Each forearm of a toy robot ends in a fixed, ball-shaped claw that looks like smoky glass. It grips nothing, but children lean on it and drop it.

Taking the ball's centre as datum and the forearm's axis as x, rearward:

- the forearm's end wall has a 9.2 mm hole, at whose edge it lies from x 4.7 to 6.1; from there outward both its faces lean 5° to the rear;
- behind the wall the forearm is hollow, 11.4 mm across;
- the forearm is made in two halves that close round the hand;
- a keyway through the wall, 2.2 mm wide and reaching 5.45 mm from the axis, on the side away from the robot must set the hand's angle;
- the claw opens towards the other hand;
- the forearm is about 14 mm across, and the ball should match it;
- a press of 50 N straight down on the ball must not break it, nor a drop from 850 mm.

Left and right together come to 100,000 a year.

Smoky and tough together point to polycarbonate, injection moulded.

The ball is 14.6 mm across, close to the forearm's width. A 9 mm stem passes the wall's hole, and a 10.9 mm flange behind the wall holds it once the arm is closed. A 2 mm key on the stem's outer side sets the angle.

Notch, thumb and key are symmetrical above and below the middle. One piece therefore fits both arms, and one mould makes all 100,000.

A solid ball would sink and cool slowly, so a core from the stem's end hollows it. Behind the notch, part of the core stops short and leaves a 1.3 mm wall; the rest runs on along the notch's outer side, 1.4 mm from it. The core must pass the stem, so the ball stays up to 4 mm thick round it and can still sink there. The gate must feed this thick part, and the first mouldings must be looked at for sinks and voids. A web 1.4 mm thick backs the 3.6 mm thumb.

The stem carries the press into the forearm. It is 9 mm outside and about 6.7 inside. With 50 N at the ball's centre, 4.6 mm away, it sees 230 / 49 = 5 MPa.

That doesn't cover the drop. Polycarbonate cracks first in sharp inside corners, and a plain stem would meet ball and flange in two. Both have a radius of 0.2 mm, which the play at the wall allows. A drop on the claw also loads the notch's inside corners and the roots of thumb and web; they have 0.5 mm, for which the notch has room. The key keeps its sharp corners: it lies level with the stem's axis, where a blow from above or below hardly bends the stem, though one on the hand's outer side pulls right there. The hollow and the joint between web and thumb keep theirs too. The first moulded hands must therefore pass the drop from 850 mm in a closed arm on the robot, landing on each side of the hand.

The model, in build123d:

```python
"""Hand. A ball with a notch and a thumb on the side towards the other hand, on a hollow stem."""

import math
from build123d import *

DRAFT = 0.7
ARM_WALL = 1.4
FOREARM_LENGTH = 28.3
HAND_R, HAND_Y = 7.3, -32.6
HAND_NOTCH, HAND_NOTCH_BACK, THUMB_D, THUMB_Y = 10.2, 1, 3.6, -3.1
THUMB_WEB = 1.4  # behind the thumb
WRIST_D, WRIST_FLANGE_D, WRIST_BORE, HAND_KEY = 9, 10.9, 6.8, 2
WRIST_ROUND, NOTCH_ROUND = 0.2, 0.5  # radii of inside corners, where polycarbonate cracks first


def slope(length, angle=DRAFT):
    return length * math.tan(math.radians(angle))


def facing(name, at):
    """A sketch plane that looks along an axis; its points are (x, z) from front and back, (x, y) from above."""
    return {"front": Plane.XZ.offset(-at), "up": Plane.XY.offset(at)}[name]


def slab(x0, x1, y0, y1, z0, z1, mode=Mode.ADD):
    add(Solid.make_box(x1 - x0, y1 - y0, z1 - z0, Plane(origin=(x0, y0, z0))), mode=mode)


def pegs(plane, points, d, length, mode=Mode.ADD, draft=DRAFT):
    """Round features that are d across on the plane and widen by the draft along its normal; a negative length runs against it."""
    way, end_d = plane.z_dir * math.copysign(1, length), d + 2 * slope(abs(length), draft)
    places = [Plane(plane.from_local_coords(p), x_dir=plane.x_dir.rotate(Axis((0, 0, 0), way), 100), z_dir=way) for p in points]
    add([Solid.make_cone(d / 2, end_d / 2, abs(length), p) if draft else Solid.make_cylinder(d / 2, abs(length), p) for p in places], mode=mode)


def blocks(plane, points, size, height, mode=Mode.ADD, draft=DRAFT):
    """Oblong features, of that size on the plane, that narrow by the draft; a negative height runs against its normal."""
    less = 2 * slope(abs(height), draft)
    ends = [(plane, size), (plane.offset(height), (size[0] - less, size[1] - less))]
    add([Solid.make_loft([Wire.make_polygon([at.from_local_coords((x + i * w / 2, y + j * h / 2)) for i, j in ((-1, -1), (1, -1), (1, 1), (-1, 1))])
                          for at, (w, h) in ends], ruled=True) for x, y in points], mode=mode)


def hand_hollow():
    with BuildPart() as hollow:
        pegs(Plane.YZ.offset(-4.6), [(0, 0)], WRIST_BORE - 0.3, 15)
        blocks(Plane.YZ.offset(HAND_NOTCH_BACK + 1.3), [(0, -3)], (12, 8), -8, Mode.SUBTRACT, -DRAFT)
    return hollow.part


back = -HAND_Y - FOREARM_LENGTH + 0.3  # the arm's end wall lies behind this
flange, stem, rim = back + ARM_WALL + 0.3, WRIST_D / 2, WRIST_FLANGE_D / 2
edge = math.sqrt(HAND_R ** 2 - (back - 0.2) ** 2)
with BuildPart() as thumb:
    add(Solid.make_cone(THUMB_D / 2, THUMB_D / 2 - slope(HAND_R, 1), HAND_R, Plane(origin=(THUMB_Y, 0, 0), x_dir=(1, 0.2, 0), z_dir=(0, 0, -1))))  # its seam lies in the web, clear of the rounded root
    blocks(Plane.XY, [(THUMB_Y / 2 + HAND_NOTCH_BACK / 2, 0)], (HAND_NOTCH_BACK - THUMB_Y + 1, THUMB_WEB), -HAND_R + 1.8, draft=1)
    Sphere(HAND_R - 0.3, rotation=(90, 0, 0), mode=Mode.INTERSECT)
with BuildPart() as notch:  # what is cut from the ball, round thumb and web
    blocks(facing("up", -0.4), [(HAND_NOTCH_BACK - 5, 0)], (10, HAND_NOTCH), -HAND_R, draft=-1)
    add(thumb.part, mode=Mode.SUBTRACT)
    fillet([e for e in notch.edges() if e.center().Z > -0.5 or (e.center().X > HAND_NOTCH_BACK and e.center().Z > -HAND_R)], NOTCH_ROUND)  # round its floor and its back
with BuildPart() as hand:
    with BuildSketch(Plane.XZ):
        with BuildLine():
            ThreePointArc((-HAND_R, 0), (0, HAND_R), (back - 0.2, edge))
            Polyline((back - 0.2, edge), (back, stem), (flange, stem), (flange + 0.1, rim), (flange + 1.3, rim), (flange + 1.3, 0), (-HAND_R, 0))
        make_face()
        fillet([v for v in vertices() if abs(v.Y - stem) < 0.01], WRIST_ROUND)  # where the stem meets ball and flange
    revolve(axis=Axis.X)
    slab(back - 0.5, flange + 0.5, -HAND_KEY / 2, HAND_KEY / 2, 0, rim - 0.2)  # key
    add(notch.part, mode=Mode.SUBTRACT)
    add(hand_hollow(), mode=Mode.SUBTRACT)

result = hand.part
```
